- Pulls the finger linkage of a child's prosthetic hand from the face of a small gear.
- Datum: the gear's outer face; positive is away from the gear.
- Gear: hardened steel, 3.5 mm thick, with a 4.0 mm through hole 6.5 mm from its axis. The pin is held in this gear only.
- Link: has a plain bush of 3.0 mm bore from 0.3 to 3.3 mm; the link's outer face is at 4.0 mm.
- A cover at 4.4 mm keeps the link from sliding off.
- Motion: about 125° in the bush at each grip, several hundred grips a day.
- Load across the pin: 240 to 440 N in a firm grip, most when wide open, and 1,300 N when someone pries at the shut hand until its clutch slips.
- Yearly need: 150.

The pin stands out of the gear on one side only, so bending decides. The bush's middle is 1.5 mm from the end of the root fillet, where the pin is 2.97 mm thick: 1,300 × 1.5 / 2.57 = 760 MPa. Soft stainless would bend at that. The pin is turned from 420, hardened and ground, which also gives the bush a hard surface to run on.

The seat is thicker than the journal, 4.02 mm for a press fit in the gear. The step between them has a 0.3 mm fillet, which just fills the space before the bush and takes the notch out of the most loaded corner.

The journal ends at 3.8 mm, 0.2 mm inside the link's outer face, so the cover can hold the link without touching the pin. Both ends are chamfered for assembly.

CAD program (OpenSCAD, mm):

```openscad
// Crank pin. The gear's outer face, from which the brief measures, is at z = 25; z points away from the gear.

$fn = 96;

PLAY = 0.03;
GRIP = 0.02;
GEAR_X = [21.5, 25];
CRANK_PIN_D = 3;
CRANK_SEAT_D = 4;
CRANK_ROOT_R = 0.3;
LEG_X = [25.3, 29];

CRANK_PIN_END = LEG_X[1] - 0.2;  // the side cover keeps the link on it

seat = CRANK_SEAT_D + GRIP;
journal = CRANK_PIN_D - PLAY;
end = CRANK_PIN_END;

// Concave fillet between the seat's face and the journal, as [radius, z]
root = [for (a = [270 : -7.5 : 180])
    [journal / 2 + CRANK_ROOT_R * (1 + cos(a)), GEAR_X[1] + CRANK_ROOT_R * (1 + sin(a))]];

rotate_extrude()
    polygon(concat(
        [
            [0, GEAR_X[0]],
            [(seat - 0.4) / 2, GEAR_X[0]],
            [seat / 2, GEAR_X[0] + 0.3],
            [seat / 2, GEAR_X[1]]
        ],
        root,
        [
            [journal / 2, end - 0.3],
            [(journal - 0.4) / 2, end],
            [0, end]
        ]
    ));
```
